Cooling air in a power converter must go through the heat sinks' fins, but it can escape over the top of the sinks. Close that gap.

Heights are from the floor of the drawer, widths from its centreline. The sinks' top faces are at 105. An earthed steel bulkhead stands in front of them and ends at 120; it has M4 threads at ±102, height 113, open to the front. Above, at 150, runs a copper plate at 400 V DC to earth, 396 mm wide. It must not be touched, and at least 12 mm of surface must separate it from earthed metal.

Cables pass along both sides, so stay within ±200. The fans' pressure is below 100 Pa. Expect air at 60 °C with some dust. One per converter, 800 a year.

The piece bridges earthed steel and copper at 400 V, so metal is out. I choose GPO-3, a glass-polyester laminate that resists tracking when dusty, and cut it flat.

It is 396 mm wide, as wide as the copper plate, which leaves the cable ways open. It runs from height 105 to 149: 15 mm of overlap on the bulkhead, and a 1 mm gap under the copper so that the plate never rests on it. A little air leaks there and at the sides.

From its top edge to the bulkhead's edge the surface path is 149 − 120 = 29 mm, well over the 12 asked.

The pressure load is at most 100 Pa × 0.396 × 0.044 = 1.7 N. A thickness of 2 mm and two M4 screws in 4.5 mm holes are ample.

CAD program (OpenSCAD, mm):

```openscad
// Air baffle. Shuts the way between the sinks and the link plates.

$fn = 96;

SHEET_T = 2;
CLEAR_M4 = 4.5;  // clearance hole
SEAM = 1;
POWER_Z = 1084;
CAP_POST = 6;  // height of the capacitors' terminals
SINK_PITCH = 102;
BAFFLE_T = 2;
BAFFLE_SCREW_Z = 113;
MODULE = [34, 94, 30];
CAN_H = 143;
CAN_SHEET = 1;
LINK_Z = POWER_Z + SHEET_T + CAN_SHEET + CAN_H + CAP_POST;  // the link plates lie on the cans
LEG_DROP = 15;
LEG_Z = LINK_Z - LEG_DROP;
SINK_TOP = LEG_Z - MODULE[2] - POWER_Z - SHEET_T;  // above the floor that carries it
LINK_HALF = 198;
BAFFLE_TOP = LINK_Z - POWER_Z - SHEET_T - SEAM;

linear_extrude(BAFFLE_T)
    difference() {
        translate([-LINK_HALF, SINK_TOP])
            square([2 * LINK_HALF, BAFFLE_TOP - SINK_TOP]);
        for (x = [-SINK_PITCH, SINK_PITCH])
            translate([x, BAFFLE_SCREW_Z])
                circle(d = CLEAR_M4);
    }
```
